- Fixed end of a removable server bezel: it hooks behind a keeper on the server and acts as a loose hinge while the other end swings in.
- Datum: x inwards from the frame's end, y from mid-height, z back to the server's face at 26 mm.
- Keeper: 30.8 mm high, centred, from z = 17 to 23.8, inner edge at x = 2.3. The bezel must not shift up or down on it.
- Frame: a channel, 39 mm between flanges at z = 26, closing by 1.5 degrees a side toward the front. Its floor lies at z = 15.3 at the end and falls inwards at 11 degrees. Toward the upper flange a 30-degree facet rises from y = -3.5, z = 1.7.
- Fastened by 3 x 8 mm countersunk screws through both flanges at x = 7, z = 18.8.
- Load: 100 N pulling the bezel off the server.
- UL 94 V-0.
- Number: 100,000 a year.

Between the keeper and the server there are 2.2 mm, so the tab is 2 mm thick with 0.2 of play. It is 15 wide and reaches 3.6 behind the keeper. Loaded at the end of its flat, it sees 100 × 3.0 / 10 = 30 MPa. PC-ABS V0 yields at about 55, so a moulding will do. Both faces of the tip are bevelled to find the slot.

Two ears stand 31.2 apart and straddle the keeper. Their tips slope at 30 degrees to lead it in.

Behind the tab a 1.7 mm end wall is backed by three gussets about 1.2 thick, which keeps the middle of the block free of thick lumps. The ears, and the webs that tie them to the screw barrels, are solid and 3.4 to 3.9 mm thick, about twice the wall. They set the cooling time and may sink, which adds a little play at the keeper. The screws bite in barrels 7.6 mm across with 2.45 mm holes. These lie across the mould's pull, so each needs a side core.

The part in CadQuery (millimetres):

```python
"""Hook end."""

from math import radians, tan
import cadquery as cq

LENGTH, HEIGHT, DEPTH = 440, 42, 26
TIP, EDGE = LENGTH / 2, HEIGHT / 2
WALL = 1.7
RIM = 1.5
DRAFT_OUT = 0.75
DRAFT_IN = 1.5
EDGE_R = 2.3
SWEEP_X, SWEEP = 150, 11  # the band sweeps back toward both ends
CREASE_Y, FACET = -3, 30  # the facet above the band
KEEPER_H, KEEPER_Z, KEEPER_PLAY = 30.8, (17, 23.8), 0.2  # height, front and rear face, play to ears and tab
HOLD_Z = KEEPER_Z[1] + KEEPER_PLAY
SKIN, RIB_T, ROOT_R, FIT = 1.7, 1.2, 0.4, 0.1  # plastic wall, rib, root radius, play a side in a seat
DRAFT = 1
BASE = 10
PILOT_D = 2.45
PILOT_Y = 12.3
EAR_Y, EAR_R, EAR_OUT = KEEPER_H / 2 + KEEPER_PLAY, 2.4, 1.1  # how far the ears pass the frame's tip
LEAD_IN = 30  # slope at the tips of ears and tab
FIN_Y, FIN_L, FIN_Z = (16.5, 18.2), 23.8, (22.5, 25.3)
HOOK_SCREW, HOOK_BOSS_D = (7, 18.8), 7.6
HOOK_END, HOOK_FLOOR, FLOOR_Z, HOOK_RIBS = 2.6, 17.3, 13.6, (-10.3, 0, 10.3)
TREADS, TREAD_Y = [(6.2, 23.2), (9, 19.5)], 6.7  # x and z of the two steps beside the tab
TAB_L, TAB_Y, TAB_BEVEL = 3.9, (-13.2, 1.8), 0.5  # hooks behind the keeper


def slope(degrees):
    return tan(radians(degrees))


def around(middle, width):
    return middle - width / 2, middle + width / 2


def grown(span, by):
    return span[0] - by, span[1] + by


def pad(x, y, z, r=0, angle=DRAFT):
    """A rectangle at the first z that narrows toward the second."""
    base = cq.Workplane("XY", origin=(sum(x) / 2, sum(y) / 2, z[0])).rect(x[1] - x[0] - 2 * r, y[1] - y[0] - 2 * r)
    if r:
        base = base.offset2D(r)
    return base.extrude(z[1] - z[0], taper=angle)


def cross_pin(at, d, y, angle=DRAFT):
    """A round pin along y, at (x, z)."""
    return cq.Workplane("XZ", origin=(at[0], y[0], at[1])).circle(d / 2).extrude(y[0] - y[1], taper=angle)


def section(corners, y):
    """An outline in x and z, run between two y."""
    return cq.Workplane("XZ", origin=(0, y[1], 0)).polyline(corners).close().extrude(y[1] - y[0])


def nearest(x, y, z):
    return cq.selectors.NearestToPointSelector((x, y, z))


def end_room(raised=0):
    """The room between the flanges for the end block: behind the swept band and one sloping facet."""
    inner = EDGE if raised else EDGE - RIM - FIT
    start, end, top = -10, 40, DEPTH + 15
    middle = (start + end) / 2
    lean, r = slope(DRAFT_IN), EDGE_R - WALL
    sweep_x, knee = SWEEP_X - WALL * slope(SWEEP / 2), CREASE_Y - WALL * slope(FACET / 2)
    facet_z = (WALL + (inner - DEPTH * lean - knee) * slope(FACET)) / (1 - lean * slope(FACET))
    facet_y = inner - (DEPTH - facet_z) * lean

    def band_z(x):
        return WALL + (TIP - sweep_x - x) * slope(SWEEP)

    room = (
        cq.Workplane("YZ", origin=(start, 0, 0))
        .polyline([
            (-inner - (top - DEPTH) * lean, top),
            (-inner + (DEPTH - WALL + 5) * lean, WALL - 5),
            (knee - 5 / slope(FACET), WALL - 5),
            (facet_y, facet_z),
            (inner + (top - DEPTH) * lean, top),
        ])
        .close()
        .extrude(end - start)
        .edges(nearest(middle, facet_y, facet_z))
        .fillet(r)
    )
    band = section([(start, top), (start, band_z(start)), (end, band_z(end)), (end, top)], (-HEIGHT, HEIGHT))
    z = band_z(middle)
    return (
        room.intersect(band)
        .edges(nearest(middle, -inner + (DEPTH - z) * lean, z))
        .fillet(r)
        .translate((0, 0, raised))
    )


def hook_pockets():
    """Coring under the steps, between the ribs."""
    (x1, z1), (x2, z2) = TREADS
    pockets = cq.Workplane("XY")
    for x, *y in zip((x2, x2 - SKIN, x2 - SKIN, x2), (-EDGE, *HOOK_RIBS), (*HOOK_RIBS, EDGE)):
        pockets = pockets.add(pad((-2, x), grown(y, -RIB_T / 2), (BASE, z2 - SKIN), ROOT_R))
    for y in HOOK_RIBS[:2], (HOOK_RIBS[1], TREAD_Y - 1):
        pockets = pockets.add(pad((-1, x1 - SKIN), grown(y, -RIB_T / 2 - 0.2), (z2 - SKIN, z1 - SKIN), ROOT_R))
    return pockets.combine()


(x1, z1), (x2, z2), (x, z), r = *TREADS, HOOK_SCREW, HOOK_BOSS_D / 2
under, face, across = HOLD_Z, HOOK_END + SKIN, (-EDGE, EDGE)
lean = (under - BASE) * slope(DRAFT)

# floor, end wall and steps
block = (
    pad((x2 - 1, HOOK_FLOOR), across, (BASE, z2), angle=0)
    .cut(end_room(SKIN))
    .union(section([(HOOK_END, DEPTH), (HOOK_END, under), (HOOK_END + lean, BASE),
                    (face + lean, BASE), (face, under), (face, DEPTH)], across))
    .union(pad((face - 1, x2), across, (BASE, z2)))
    .union(pad((face - 1, x1), (HOOK_RIBS[0], TREAD_Y), (z2 - 1, z1)))
    .cut(hook_pockets())
)

# three gussets
gusset = section([(face, z2 - 1), (x2 - 1, z2 - 1), (x2 - 1, FLOOR_Z), (HOOK_FLOOR, FLOOR_Z), (x, z1), (face, z1)], across)
for y in HOOK_RIBS:
    rib = pad((HOOK_END, FIN_L), around(y, RIB_T + 0.2), (BASE, z1), angle=DRAFT_OUT)
    block = block.union(rib.intersect(gusset))

# screw barrels and ears
y = HOOK_RIBS[2], EDGE
ear = (
    cq.Workplane("XY", origin=(0, 0, under + TAB_BEVEL))
    .moveTo(-EAR_OUT, EDGE)
    .lineTo(-EAR_OUT, EAR_Y + EAR_R)
    .tangentArcPoint((-EAR_OUT + EAR_R, EAR_Y), relative=False)
    .lineTo(face - 0.5, EAR_Y)
    .lineTo(face - 0.5, EDGE)
    .close()
    .wire()
)
ear_wire = ear.val()
ear_foot = ear.extrude(BASE - under - TAB_BEVEL, taper=DRAFT)
ear_tip = (
    cq.Workplane("XY", origin=(0, 0, under + TAB_BEVEL))
    .add(ear_wire)
    .toPending()
    .extrude(DEPTH - under - TAB_BEVEL, taper=LEAD_IN)
)
side = (
    cross_pin(HOOK_SCREW, HOOK_BOSS_D, y, 0)
    .union(section([(x2 - 0.2, z), (x2, BASE), (x + r + 0.2, BASE), (x + r, z)], y))
    .union(ear_foot)
    .union(ear_tip)
    .union(pad((face - 1.5, x2 + 1), (EAR_Y - 0.3, EDGE), (z, BASE)))  # web from ear to barrel
)
block = block.union(side).union(side.mirror("XZ"))

# tab, bevelled on both faces and rounded at its root
tip, bevel = HOOK_END - TAB_L, TAB_BEVEL / slope(LEAD_IN)
tab = (
    section([(face - 1, DEPTH), (tip + bevel, DEPTH), (tip, DEPTH - TAB_BEVEL), (tip, under + TAB_BEVEL), (tip + bevel, under),
             (HOOK_END, under), (HOOK_END + lean, BASE), (face - 1, BASE)], TAB_Y)
    .edges(nearest(HOOK_END, sum(TAB_Y) / 2, under))
    .fillet(ROOT_R)
    .intersect(pad((tip, face), TAB_Y, (under - 1, DEPTH), angle=0).edges("|Z and <X").fillet(1))
)
block = block.union(tab)

# wall and fin along the upper flange
fin = (
    section([(x2 + 1, BASE), (HOOK_FLOOR, BASE), (HOOK_FLOOR, FLOOR_Z), (FIN_L, FIN_Z[0]), (FIN_L - 0.1, FIN_Z[1]),
             (x + r + 1, FIN_Z[1]), (x + r + 0.8, z + 1), (x2 + 1, z + 1)], across)
    .edges(nearest(FIN_L - 0.1, 0, FIN_Z[1]))
    .fillet(1)
    .intersect(pad((x, FIN_L + 1), grown(FIN_Y, 0.1), (BASE, DEPTH), angle=DRAFT_OUT))
)
block = (
    block.union(pad((face - 1, x + r - 1), (FIN_Y[1] - 0.8, EDGE), (z, DEPTH)))
    .union(fin)
    .union(pad((x2 + 1, HOOK_FLOOR), (FIN_Y[1] - 1, EDGE), (BASE, z - 2), angle=0))
    .intersect(end_room())
)
pilot = cross_pin(HOOK_SCREW, PILOT_D, (EDGE, PILOT_Y), DRAFT / 2)

result = block.cut(pilot).cut(pilot.mirror("XZ"))
```
